- Non-slip end for each of two front legs of a chiller; 4,000 a year.
- The chiller weighs up to 35 kg. Its rear castors roll and swivel freely, so the two front ends alone keep it in place, also on a 10° slope. The front legs stand 230 mm apart, and the castors 320 mm behind them.
- The leg is a hollow post. Its lower end is 3 mm above the ground, 25.4 mm across outside and 22 mm inside. It widens to 26 mm at a shoulder 30 mm above the ground; the shoulder is 29.2 mm across.
- The part is pushed on by hand from below, must stay on when the front is lifted, and has to close the hollow.
- Load: up to 172 N on one leg, half the chiller's weight.
- The bench may be wet with water-glycol or 70% ethanol.

On a 10° slope the chiller pulls downhill with 343 x sin 10° = 60 N. If the two front ends carry half the weight, 169 N, they need a friction coefficient of 60 / 169 = 0.35, and more when the front stands uphill. A slope along a diagonal, with one front end highest, asks far more, as the rear then tries to swing downhill. At 45° it pulls 60 x 0.707 = 42 N sideways and 42 N to the rear. With the weight centred 160 mm behind the front legs, the turning moment is 42 x 160 = 6,720 N mm, which puts 6,720 / 230 = 29 N fore and aft on each end. With half the rearward pull, the highest end must hold 29 + 21 = 50 N. If the weight is centred about 230 mm up, the slope also takes 42 x 230 / 230 / 2 = 21 N and 42 x 230 / 320 / 2 = 15 N off that end, which leaves 84.5 - 21 - 15 = 48.5 N. So it needs a coefficient of 50 / 48.5 = 1.03, before it takes any sideways pull.

Rubber can give 0.35 on a dry bench, but can't be relied on for 1.03, and won't give it on a wet one. The boots alone therefore miss the need on a slope. The castors must have brakes and rubber tyres: all four ends then share the pull, and 60 / 338 = 0.18 is enough. The slope, in every direction, and a wet bench have to be tested. EPDM stands both glycol and ethanol.

The boot is a moulded cup, 30 mm high and 31 mm across at its widest. Its bore is 24.6 mm at the bottom and 25 mm at the rim, 0.8 to 1 mm less than the leg. This stretch of 3 to 4% holds it on without glue. The rim meets the leg's shoulder, so the boot can't creep upward.

The closed floor is 3 mm thick and keeps liquid out of the leg. The leg's end presses on it with at most 172 / 127 = 1.4 MPa. The outer bottom edge is rounded by 2.5 mm.

The model, in build123d:

```python
"""Boot."""

from build123d import *

FOOT_D, BOOT_H, LEG_D = 31, 30, 26

r, bore = FOOT_D / 2, LEG_D / 2 - 0.7
with BuildPart() as boot:
    with BuildSketch(Plane.XZ) as section:
        with BuildLine():
            wall = ThreePointArc((r - 1, 0), (r, BOOT_H / 2), (r - 0.5, BOOT_H))
            Polyline(wall @ 1, (bore + 0.2, BOOT_H), (bore, 3), (0, 3), (0, 0), wall @ 0)
        make_face()
        fillet(section.vertices().group_by(Axis.Y)[0].sort_by(Axis.X)[-1], 2.5)
    revolve(axis=Axis.Z)

result = boot.part
```
